Design the rotating carrier for five free-swinging mower blades. It turns at 2,800 rpm, with up to 1 N m. Heights are above the ground, radii from the spindle. The drive hub ends in a flat face 31 mm across at 47 mm height, with three M4 threads on a 22 mm circle. A 10 mm spigot projects from it to 44.5 mm, and the head of the hub's central screw reaches 42.3 mm; that screw must never back out. Blades hang at 81.6 mm radius, equally spaced, on M4 shoulder screws with 7 mm of thread that seat at 31.2 mm height. Each blade pulls outward with 24 N and extends 23 mm to one side of its pivot and 12 mm to the other. Above, screw heads of the surrounding guard come down to 51.8 mm at 35.5 mm radius; at the blades' height its wall is 111 mm away at the nearest. Stones and wet grass strike it. We need 20,000 a year.

Stones call for toughness and the spin for stiffness, so the disc is moulded in PA6-GF30, 3 mm thick. It is dished: the centre lies against the hub at 47 mm, which leaves 4.8 mm under the guard's screw heads, and the outer part drops 8 mm. Five pads drop further to the blades' seats at 31.2 mm, so only those places are low.

The diameter is 184 mm. A blade then stands 13 mm beyond the edge to cut, and when it is knocked right back only about 2 mm still shows.

Plastic threads would wear with every blade change, so 11 mm bosses are bored for brass inserts. Common M4 heat-set inserts take a 5.6 mm hole; a bore of 4.9 mm would be about 0.7 mm too small to sink them properly. The lower 6 mm of each bore is therefore 5.6 mm across, to be checked against the size that the insert's maker gives before the mould is cut; at 5.6 mm the boss keeps a wall of (11 − 5.6) / 2 = 2.7 mm. A closed cap in the centre sits 0.5 mm under the hub's screw and stops it from backing out. Three screws carry the torque at 1 / (3 × 0.011) = 30 N each. The mould's parting follows the rim.

The part in CadQuery (millimetres):

```python
"""Disc."""

import math
import cadquery as cq

DRAFT = 1
COVE = 1.5
CUT_D = 210
CUT_Z = 30
BLADES = 5
BLADE_W = 18
BLADE_TIP = 23
BLADE_R = math.sqrt((CUT_D / 2) ** 2 - (BLADE_W / 2) ** 2) - BLADE_TIP
FIRST_BLADE, DISC_R, DISC_CROWN, DISC_HOLE_R, HUB_SCREW_R = -8, 92, 44, 47, 11
PIVOT_L = 1.4
HUB_SPIGOT = (10, 44.5)


def tan(degrees):
    return math.tan(math.radians(degrees))


def post(d, z0, z1, draft=0.6):
    """A round post or hole, d across at z0, that narrows toward z1 by the draft."""
    end_r = d / 2 - abs(z1 - z0) * tan(draft)
    return (
        cq.Workplane("XZ")
        .polyline([(0, z0), (d / 2, z0), (end_r, z1), (0, z1)])
        .close()
        .revolve(360, (0, 0, 0), (0, 1, 0))
    )


def around(tool, radius, count, start=0):
    """Copies of a tool, spread evenly about z."""
    shape = tool.val()
    return cq.Workplane("XY").polarArray(radius, start, 360, count).eachpoint(lambda loc: shape.moved(loc))


def pad_outline(grow):
    """The outline of a blade's pad, moved outward by grow."""
    slope = (35 - 21) / (104 - 66)
    x0, x1 = 66 - grow, 104 + grow
    y0, y1 = (21 + (x - 66) * slope + grow * math.hypot(1, slope) for x in (x0, x1))
    return (
        cq.Sketch()
        .polygon([(x0, -y0), (x1, -y1), (x1, y1), (x0, y0), (x0, -y0)])
        .vertices("<X")
        .fillet(10 + grow)
    )


def disc_blank(up):
    """All above the disc's underside, moved up."""
    crown, rim = DISC_CROWN + up, 36 + up
    profile = (
        cq.Sketch()
        .polygon([(0, crown), (43, crown), (61, rim), (DISC_R + 9, rim), (DISC_R + 9, 60), (0, 60), (0, crown)])
        .vertices(cq.selectors.BoxSelector((42, rim - 1, -1), (62, crown + 1, 1)))
        .fillet(8)
    )
    blank = cq.Workplane("XZ").placeSketch(profile).revolve(360, (0, 0, 0), (0, 1, 0))

    height = 40 - pad_z
    grow = -up * 0.4
    pad = (
        cq.Workplane("XY", origin=(0, 0, pad_z + up))
        .placeSketch(
            pad_outline(grow),
            pad_outline(grow + height * tan(42)).moved(cq.Location(cq.Vector(0, 0, height))),
        )
        .loft(ruled=True)
    )
    return blank.union(around(pad, 0, BLADES, FIRST_BLADE))


pad_z = CUT_Z + PIVOT_L - 0.2
disc = disc_blank(0).cut(disc_blank(3)).intersect(post(2 * DISC_R, 30, 50, 1))
disc = disc.union(around(post(11, pad_z + 1, pad_z + 8.5), BLADE_R, BLADES, FIRST_BLADE))

# coves around the pads' floors and the feet of the posts, but not along the rim
disc = (
    disc.edges()
    .filter(lambda e: abs(e.Center().z - (pad_z + 3)) < 0.001 and math.hypot(e.Center().x, e.Center().y) < DISC_R - 4)
    .fillet(COVE)
)

# takes an M4 heat-set insert
disc = disc.cut(around(post(5.6, pad_z, pad_z + 6, 0), BLADE_R, BLADES, FIRST_BLADE))
disc = disc.cut(around(post(4.4, pad_z + 6, pad_z + 8.5, 0), BLADE_R, BLADES, FIRST_BLADE))

# cap over the hub's screw, which it keeps from backing out
disc = disc.union(post(14, DISC_CROWN + 1, DISC_CROWN - 4.2, 2))
disc = disc.cut(post(HUB_SPIGOT[0] + 0.2, DISC_CROWN + 3, DISC_CROWN - 2.2, 0.5))
disc = disc.cut(around(post(4.5, DISC_CROWN, DISC_CROWN + 3, 0), HUB_SCREW_R, 3, 90))
disc = disc.cut(around(post(7.5, 50, 38), DISC_HOLE_R, 4))

result = disc
```
